- Fixed part of a drone's direct-drive motor: carries the windings and both shaft bearings.
- Datum: mounting face, z = 0, on the rotor axis.
- Mount: four M6 screws from below on a 44 mm square; a centring ring, 34.8 mm outside and 2 mm high, stands up from it.
- Bearings: 17 × 35 × 10 mm, at z = 8 to 18 and 45 to 55 mm. The lower one goes in from below, the upper from above.
- Stator: 50 mm bore, 128 mm outside, bonded on from z = 23 to 53 mm. Its coils hang down to z = 17 mm. Three phase leads leave toward the arm.
- Spinning magnet ring: 135 mm inside, its lower edge at z = 19 mm.
- Load: 490 N thrust, 35 N m peak torque, about 30 N m of tilting.
- Cooling air must pass through. Bearings reach 95 °C.
- Wet, dusty. 1,600 a year.

Everything here must run true to one axis, so I turn it from 6061-T6 and mill only the openings and threads.

A central post, 50 mm across, carries the stator outside and the bearings inside. At 35 N m the bond sees 35 / 0.025 = 1.4 kN over 4,700 mm², only 0.3 MPa.

Aluminium grows away from a steel bearing by about 0.03 mm on 35 mm between 20 and 95 °C. I bore the seats to 34.97 mm, which grips by 0.03 mm when cold but leaves nothing at 95 °C; a bearing 0.011 mm under size, as its tolerance allows, is then loose and can creep. A tighter bore would use up the bearings' inner clearance, so the press alone won't do: both outer rings must also be bonded in with a retaining compound good for 150 °C. They go in with the base warmed to 100 °C, which opens the seats enough not to scrape it off. Each bearing meets a 3 mm shoulder, and the bore between is relieved to leave a 4 mm wall. The lower seat runs down to the mounting face and also takes the centring ring.

Below the coils the post spreads into a dish 132 mm across, its top at z = 13 mm, 4 mm clear of them. Fifteen slots, 24 × 12 mm, let air in, and a 32 mm notch passes the leads. The M6 threads go through the full 13 mm.

The model, in OpenSCAD:

```openscad
// Motor base. A vented dish with the stator's seat and both bearing seats.
// The rotor's axis is Z, and the mounting face lies at z = 31: take 31 off each height here to get the brief's.

$fn = 192;
eps = 0.01;

MOUNT_TOP = 31;
MOTOR_SCREWS = [for (x = [-22, 22], y = [-22, 22]) [x, y]];
MOTOR_SCREW_D = 6;
BASE_TOP = 44;
STATOR_BORE = 50;
STATOR_Z = 54;
BEARING_D = 35;
BEARING_H = 10;
BEARING_ZS = [39, 76];
VENTS = 18;

HUB_TOP = BEARING_ZS[1] + BEARING_H;
SEAT_R = BEARING_D / 2 - 0.015;      // a 0.03 mm press on the outer rings of the 6003 C3 bearings; it is used up at 95 C, so they are bonded too
BASE_OUTSIDE = [
    [36, MOUNT_TOP], [66, 42], [66, BASE_TOP], [27, BASE_TOP], [27, STATOR_Z],
    [STATOR_BORE / 2 - 0.02, STATOR_Z],
    [STATOR_BORE / 2 - 0.02, HUB_TOP - 1],
    [STATOR_BORE / 2 - 1, HUB_TOP]
];
BASE_RELIEF = [21, BEARING_ZS[0] + BEARING_H + 3, BEARING_ZS[1] - 3];    // between the bearings' shoulders: radius, from and to
BASE_INSIDE = [
    [BEARING_D / 2 + 0.5, HUB_TOP],
    [SEAT_R, HUB_TOP - 0.5],
    [SEAT_R, BEARING_ZS[1]],
    [15.5, BEARING_ZS[1]],
    [15.5, BEARING_ZS[0] + BEARING_H],
    [SEAT_R, BEARING_ZS[0] + BEARING_H],
    [SEAT_R, MOUNT_TOP + 0.5],
    [BEARING_D / 2 + 0.5, MOUNT_TOP]
];
WINDOW_R = 50.5;
WINDOW_L = 24;
WINDOW_W = 12;
LEAD_NOTCH = 16;
WINDOW_ANGLES = [for (k = [2 : VENTS - 2]) 180 + k * 360 / VENTS];

module oblong(x0, x1, y0, y1, radius) {
    offset(r = radius) offset(delta = -radius)
        translate([x0, y0]) square([x1 - x0, y1 - y0]);
}

module slot(length, width) {
    hull()
        for (side = [-1, 1])
            translate([side * (length - width) / 2, 0]) circle(d = width);
}

// Cuts a sketch through the dish.
module through_dish() {
    translate([0, 0, MOUNT_TOP - eps])
        linear_extrude(height = BASE_TOP - MOUNT_TOP + 2 * eps) children();
}

difference() {
    rotate_extrude() polygon(concat(BASE_OUTSIDE, BASE_INSIDE));

    translate([0, 0, BASE_RELIEF[1]])
        cylinder(r = BASE_RELIEF[0], h = BASE_RELIEF[2] - BASE_RELIEF[1]);

    through_dish() {
        for (angle = WINDOW_ANGLES)
            rotate(angle) translate([WINDOW_R, 0]) slot(WINDOW_L, WINDOW_W);
        oblong(-80, -41, -LEAD_NOTCH, LEAD_NOTCH, 6);       // for the three phase leads
        for (at = MOTOR_SCREWS)
            translate(at) circle(d = MOTOR_SCREW_D);
    }
}
```
